- The bridge of a gantry router. It carries the cutting head over a table.
- Datum: lower front edge, at mid-length.
- It is welded to two feet, 178 wide, centred 966 either side. The Y guides under them are 1892 apart.
- Each foot is bolted down by M16 cap screws. Two of them lie under the beam, 916 and 1016 out and 87 back, and are tightened from above.
- Two pads, 50.8 wide, lie on the front at heights 48 and 295 for the head's rails.
- Loads: a 269 kg head, whose weight hangs about 210 in front of the beam's middle, and 1200 N at a cutter about 1000 below the beam's middle and 355 in front of it. The beam may add 0.1 mm at the cutter.
- Cables run inside. They leave at the rear near the middle, and near each end for a motor.
- An oil pump hangs on the rear, 700 left and 200 up.
- The shop can't mill this length. 60 a year.

Twist matters more than bending here, because the cutter hangs a metre below. A closed tube is the stiff shape for that, and it also carries the cables.

I choose S235 tube, 177.8 x 355.6 with 9.53 walls. The two pads span 298 on the front face and need flat metal; with 19 mm corner radii the face offers 317. A 304.8 tube would offer 267.

At the cutter, 1200 N gives 0.015 mm from bending and 0.056 from twist, so 0.07 in all. The head's weight sags it by 0.011. It also twists it: 2640 N at 210 is 554 N m, which swings the cutter back by 0.026. With a cut that pushes the same way that makes 0.097 back. The cutter stands 355 in front, so the same twist also lowers it by 0.029; with the sag that is 0.040 down. Together that is 0.105, so the tube as drawn misses the 0.1 allowed. Its walls must go from 9.53 to 12.7, with the same 19 mm corners: that gives 0.076 back and 0.032 down, 0.082 together, and a tube of about 218 kg.

The tube is sawn to 2216, which runs 53 past each foot, and weighs about 165 kg. Four 40 mm holes go through bottom and top. A socket on an extension passes down them, and the M16 heads bear on the feet below. The rear wall has two 50 mm cable holes near the middle, two of 32 for the motor leads, and four M4 threads for the pump. None of this needs a long mill.

The model, in CadQuery:

```python
"""Beam."""

import cadquery as cq

RIB = 9.53
WALL_IN = 870
TUBE_W = 152.4
WALL_X = WALL_IN + TUBE_W / 2
BRIDGE_Y = 1800
FOOT_BOLTS = [(x, y) for x in (-30, 70) for y in (-62, 68)]
BEAM_L = 2216
BEAM_D = 177.8
BEAM_H = 355.6
BEAM_R = 19
BEAM_Y = 1781
BEAM_PORTS, BEAM_PORT_Z, MOTOR_PORT = 28, 215, (980, 60)  # cable ways
PUMP_AT = (-700, 200)
PUMP = (130, 190, 110)
SIDES = (1, -1)


def ears(size):
    """The screw holes of a unit that is fixed by ears at its top and bottom."""
    return [(i * (size[0] / 2 - 15), j * (size[1] / 2 + 8)) for i in SIDES for j in SIDES]


def box_tube(length, w, h, wall, radius):
    bore = cq.Workplane("XY").box(length, w - 2 * wall, h - 2 * wall).edges("|X").fillet(radius - wall)
    return cq.Workplane("XY").box(length, w, h).edges("|X").fillet(radius).cut(bore)


beam = (
    box_tube(BEAM_L, BEAM_D, BEAM_H, RIB, BEAM_R)
    .translate((0, BEAM_D / 2, BEAM_H / 2))
    .copyWorkplane(cq.Workplane("XY"))
    .pushPoints([(s * (WALL_X + x), BRIDGE_Y - BEAM_Y + y) for s in SIDES for x, y in FOOT_BOLTS if y > 0])
    .circle(40 / 2)
    .cutBlind(BEAM_H)  # for a socket on its extension
    .copyWorkplane(cq.Workplane("XZ", origin=(0, BEAM_D, 0)))
    .pushPoints([(s * BEAM_PORTS, BEAM_PORT_Z) for s in SIDES])
    .circle(50 / 2)
    .cutBlind(RIB)
    .pushPoints([(s * MOTOR_PORT[0], MOTOR_PORT[1]) for s in SIDES])
    .circle(32 / 2)
    .cutBlind(RIB)
    .pushPoints([(PUMP_AT[0] + x, PUMP_AT[1] + z) for x, z in ears(PUMP)])
    .circle(4 / 2)
    .cutBlind(RIB)
)

result = beam
```
